- Job: closes the serving opening of a vending kiosk, and sinks 200 mm to open it.
- Datum: top edge of the drive slide, on the opening's centreline; heights are for the shut position.
- Opening: 118 mm wide at height 11, 153 mm wide at height 202.
- Slide: 140 × 40 mm, behind the shutter, with two M3 threads at ±35 mm and height −20.
- Side guides: channels 163 mm apart at their outer walls and 5 mm from front to back. Their rear lips stand 154 mm apart. They run from height 4 to 218. Their lower ends are bevelled at 45°, to lead the rising shutter in front of the lips.
- Brackets beside the path leave 166 mm.
- A soft safety strip, 4 mm thick, 7 mm high and 152 mm long, is glued along the top edge.
- Load: a 250 N push from the front at mid-opening. The drive gives 30 N.
- Indoors, touched by customers, wiped daily. 300 a year.

The plate has to cover the opening, run in the guides and stay light. I cut it from 4 mm 5052-H32 aluminium by laser and powder coat it. At 162 × 241 mm it weighs about 0.42 kg, or 4 N of the drive's 30 N.

Four millimetres matches the strip and leaves 1 mm of play in the 5 mm channels. The push bends it across 154 mm: 6 × (250 × 154 / 4) / (100 × 4²) = 36 MPa, counting only 100 mm of its height.

The width overlaps each lip by 4 mm. The top edge stands at 203, just above the opening; lowered by 200 mm, the strip's top is at 10, so it clears the sill by 1 mm. The plate's own edge is then at 3, 1 mm below the guides, and their bevels lead it back in. The corners have 5 mm radii, which leave exactly the strip's 152 mm straight. Two countersunk M3 holes keep the screw heads flush at the front.

The part in build123d (millimetres):

```python
"""Shutter."""

from build123d import *

def grid(us, vs):
    return [(u, v) for u in us for v in vs]


def both(size, middle=0):
    """Two places, size apart."""
    return [middle - size / 2, middle + size / 2]


CLEAR = {3: 3.4, 4: 4.5, 5: 5.5, 6: 6.6, 8: 9}  # ISO 273 clearance holes
SUNK_HEAD = 2.24  # ISO 10642: head across, in diameters
HATCH_Z = (703, 894)
SHUTTER_W = 162
SHUTTER_T = 4
SHUTTER_TOP = HATCH_Z[1] + 1
SHUTTER_R = 5
HATCH_SLIDE_H = 40
HATCH_HEAD = HATCH_Z[0] - 11  # underside of the upper bracket
SHUTTER_SCREWS = grid(both(70), [-HATCH_SLIDE_H / 2])
WAY = {"+X": (1, 0, 0), "-X": (-1, 0, 0), "+Y": (0, 1, 0), "-Y": (0, -1, 0), "+Z": (0, 0, 1), "-Z": (0, 0, -1)}
TURN_TO = {"+X": (0, 90, 0), "-X": (0, -90, 0), "+Y": (-90, 0, 0), "-Y": (90, 0, 0), "+Z": (0, 0, 0), "-Z": (180, 0, 0)}


def across(axis, level):
    """The sketch plane square to an axis. Its coordinates are (y, z) for X, (x, z) for Y and (x, y) for Z."""
    return {"X": Plane.YZ.offset(level), "Y": Plane.XZ.offset(-level), "Z": Plane.XY.offset(level)}[axis]


def on(way, level, points):
    """Places on a sketch plane, with each copy's z pointing that way."""
    return [Pos(across(way[1], level).from_local_coords(p)) * Rot(*TURN_TO[way]) for p in points]


def rect(u0, u1, v0, v1, r=0):
    with BuildSketch() as s:
        with Locations(((u0 + u1) / 2, (v0 + v1) / 2)):
            RectangleRounded(abs(u1 - u0), abs(v1 - v0), r) if r else Rectangle(abs(u1 - u0), abs(v1 - v0))
    return s.sketch


def outline(corners, r=0):
    """A polygon with rounded corners; a corner's third number is its own radius."""
    if sum(a[0] * b[1] - b[0] * a[1] for a, b in zip(corners, [*corners[1:], corners[0]])) < 0:
        corners = corners[::-1]
    with BuildSketch() as s:
        Polygon(*[c[:2] for c in corners], align=None)
        for u, v, *own in corners:
            if radius := own[0] if own else r:
                fillet(s.vertices().sort_by_distance((u, v, 0))[0], radius)
    return s.sketch


def pad(axis, sketch, start, end, mode=Mode.ADD):
    """Extrudes a sketch along an axis from start to end."""
    extrude(across(axis, min(start, end)) * sketch, abs(end - start), dir=WAY["+" + axis], mode=mode)


def turned(profile, places=(Location(),), mode=Mode.ADD):
    """Revolves a profile of (radius, height) about the z axis of each place."""
    section = Plane.XZ * outline(profile)
    for place in places:
        revolve(place * section, Axis.Z.located(place), mode=mode)


def countersunk(way, d, centres, level, depth):
    """Clearance holes for ISO 10642 heads in the face that looks that way."""
    head, shank = SUNK_HEAD * d / 2, CLEAR[d] / 2
    turned([(0, 0), (head, 0), (shank, shank - head), (shank, -depth), (0, -depth)], on(way, level, centres), Mode.SUBTRACT)


with BuildPart() as p:
    pad("Y", rect(*both(SHUTTER_W), 2 - HATCH_SLIDE_H, SHUTTER_TOP - HATCH_HEAD, SHUTTER_R), 0, SHUTTER_T)
    countersunk("-Y", 3, SHUTTER_SCREWS, 0, SHUTTER_T)

result = p.part
```
